This cover keeps rain off the electronics of a cargo drone and lets two batteries be lifted out through it. 100 a year are needed, and tooling must pay back at that number.

Datum: the aircraft's centre, on the seam with the lower body; x across, y aft, in mm.
- Seam outline, as centres of 6 mm corner radii: (±44, −514), (±107, −437), (±144, −350), (±158, −235), mirrored aft without the first pair. Four shoulders over the arms reach (±190, ±240) and (±140, ±300).
- Ten locators stand 4 high inside the rim.
- Electronics and cables rise to 57.
- Four supports with M4 threads end at height 131, at (±56, ±211).
- The batteries fill 218 × 310 and stand out above. At x = ±56, ribs 36 wide project 6 aft, and latch tabs 33 wide move out to 20 forward.
- Up to 70 °C in a parked van.

A cover 963 mm long at 100 a year rules out an injection tool. I vacuum form it in PC-ABS, which stands 70 °C, over a single mould.

Forming sets the shape: side walls lean in by about 20°, the shoulders' walls by 6°, and outer edges have a 6 mm radius. The wall is 2 mm. The roof's top lies 133 mm above the seam, so its underside rests on the four supports at 131 mm. Four M4 screws there are the only fastening, and the locators centre the rim, which stands 0.4 mm above the seam.

The battery opening is routed to 222 × 314 mm, 2 mm clear on each side. It has notches 41 mm wide behind for the ribs. Those in front are 36 mm wide and reach 21.5 mm past the batteries, so the latch tabs keep their travel and the cover lifts off over them.

CAD program (build123d, mm):

```python
"""Upper shell. Its z runs up from the arms' plane, 33 below the seam that the brief measures from."""

import math
from collections import namedtuple
from functools import cache
from build123d import *

POD_X = 735
ARM_ANGLE = 40
POD_Y = 760
SHOULDER_AT = 745
LEAD = 0.5  # lead-in chamfer
EDGE_R, SHELL_WALL, SEAM_Z, SHELL_DRAFT, SHOULDER_DRAFT = 6, 2, 33, 1.5, 6
NOSE_Y, ROOF_Z, BELLY_Z = -520, 166, -135
NOSE_TIP, CHEEK, TEMPLE, FLANK = (44, NOSE_Y + EDGE_R), (107, -437), (144, -350), (158, -235)  # centres of the edge radii
CHINES = {NOSE_TIP: -43, CHEEK: -56, TEMPLE: -68, FLANK: -72}  # where the sides break toward the belly
FACETS = [(58, -235, ROOF_Z - EDGE_R), (106, -190, ROOF_Z - EDGE_R), (119, -205, 143), (115, -270, -119), (44, -368, BELLY_Z + EDGE_R)]  # repeated aft
SHOULDER_END, SHOULDER_BASE = (48, -30), [(130, -275), (146, -195)]  # across the arm; in plan
SHOULDER_LOW, SHOULDER_TOP, SHOULDER_RIDGE = (-40, -52), (46, 59), 10  # at the end and at the base
SEAM_GAP = 0.4
PACK_X = 56
PACK_W = 106
PACK_L = 310
PACK_RIB = (20, 6)
KEY_RIB = 36
ROOF_SCREW_Y = 56
BOLT_TRAVEL = 6.5
THUMB = (33, 6)
CLEAR = {2: 2.4, 2.5: 2.9, 3: 3.4, 4: 4.5, 5: 5.5, 6: 6.6}
Z = Vector(0, 0, 1)
CUT, KEEP = Mode.SUBTRACT, Mode.INTERSECT
Drilling = namedtuple("Drilling", "at along d depth thread tap ream sink", defaults=(0, 0, False, 0))


def drilled(at, along, d, depth, ream=False):
    return Drilling(Vector(at), Vector(along), d, depth, ream=ream, sink=d + 2 * LEAD if ream else 0)


def polar(r, degrees):
    return r * math.cos(math.radians(degrees)), r * math.sin(math.radians(degrees))


def corners(x, y):
    return [(x, y), (-x, y), (-x, -y), (x, -y)]


def prism(sketch, start, end, plane=Plane.XY, mode=Mode.ADD):
    extrude(plane.offset(start) * sketch, amount=end - start, dir=plane.z_dir, mode=mode)


def drill(holes):
    tools = []
    for h in holes:
        entry = Plane(h.at, z_dir=h.along)
        tools.append(Solid.make_cylinder(h.d / 2, h.depth + 1, entry.offset(-1)))
        if h.thread:
            tools.append(Solid.make_cylinder(h.thread / 2, h.tap + 1, entry.offset(-1)))
        if h.sink:
            tools.append(Solid.make_cone(h.sink / 2 + 1, h.d / 2, (h.sink - h.d) / 2 + 1, entry.offset(-1)))
    add(tools, mode=CUT)


def oblong(width, height, radius=0, at=((0, 0),)):
    with BuildSketch() as s:
        with Locations(*at):
            RectangleRounded(width, height, radius) if radius else Rectangle(width, height)
    return s.sketch


def arm_point(along, across=0):
    """Plan position on the front right arm."""
    return Vector(POD_X, -POD_Y) - polar(along, -ARM_ANGLE) + polar(across, 90 - ARM_ANGLE)


def rounded_hull(points, depth):
    with BuildPart() as p:
        ConvexPolyhedron(points)
    return p.solid().offset_3d([], EDGE_R - depth, kind=Kind.ARC)


def leaning(plan, corner, z, draft=SHELL_DRAFT):
    """A corner of a plan at the seam, carried to that height along walls that lean in."""
    k = plan.index(corner)
    before, after = ((Vector(plan[i % len(plan)]) - Vector(corner)).normalized() for i in (k - 1, k + 1))
    return (*tuple(Vector(corner) + (before + after) * abs(z - SEAM_Z) * math.tan(math.radians(draft)) / before.cross(after).length)[:2], z)


@cache
def skin(depth):
    """The fuselage with its four shoulders, so far under its surface."""
    half = [*CHINES, *((x, -y) for x, y in (FLANK, TEMPLE, CHEEK))]
    plan = [*half, *((-x, y) for x, y in half[::-1])]
    points = [*((x, y, SEAM_Z) for x, y in half), *(leaning(plan, (x, y), CHINES[x, -abs(y)]) for x, y in half), *FACETS, *((x, -y, z) for x, y, z in FACETS)]
    hull = rounded_hull([*points, *((-x, y, z) for x, y, z in points)], depth)
    plan = [*(tuple(arm_point(SHOULDER_AT + EDGE_R, across))[:2] for across in SHOULDER_END), *SHOULDER_BASE]
    top = [Vector(leaning(plan, corner, SHOULDER_TOP[k // 2], SHOULDER_DRAFT)) for k, corner in enumerate(plan)]
    top[0] += (top[1] - top[0]).normalized() * (SHOULDER_END[0] - SHOULDER_RIDGE)
    shoulder = [*((x, y, SEAM_Z) for x, y in plan), *(leaning(plan, corner, SHOULDER_LOW[k // 2]) for k, corner in enumerate(plan)), *top]
    return hull.fuse(*(rounded_hull([(a * x, b * y, z) for x, y, z in shoulder], depth) for a, b in corners(1, 1)))


def skin_slice(depth, low, high, plan=None):
    with BuildPart() as p:
        prism(plan or oblong(600, 1200), low, high)
        add(skin(depth), mode=KEEP)
    return p.part


def bay_opening():
    with BuildSketch() as s:
        Rectangle(2 * PACK_X + PACK_W + 4, PACK_L + 4)
        add(oblong(KEY_RIB + 5, 2 * PACK_RIB[1] + 6, at=[(x, PACK_L / 2) for x in (-PACK_X, PACK_X)]))
        add(oblong(THUMB[0] + 3, 2 * (PACK_RIB[1] + THUMB[1] + BOLT_TRAVEL + 3), at=[(x, -PACK_L / 2) for x in (-PACK_X, PACK_X)]))
        fillet(s.vertices(), 3.2)
    return s.sketch


ROOF_SCREWS = corners(PACK_X, PACK_L / 2 + ROOF_SCREW_Y)
ROOF_HOLES = [drilled((x, y, ROOF_Z), -Z, CLEAR[4], SHELL_WALL + 1) for x, y in ROOF_SCREWS]


@cache
def make_upper_shell():
    with BuildPart() as p:
        add(skin_slice(0, SEAM_Z + SEAM_GAP, ROOF_Z + 1))
        add(skin(SHELL_WALL), mode=CUT)
        prism(bay_opening(), ROOF_Z - 20, ROOF_Z + 1, mode=CUT)
        drill(ROOF_HOLES)
    return p.part


result = make_upper_shell()
```
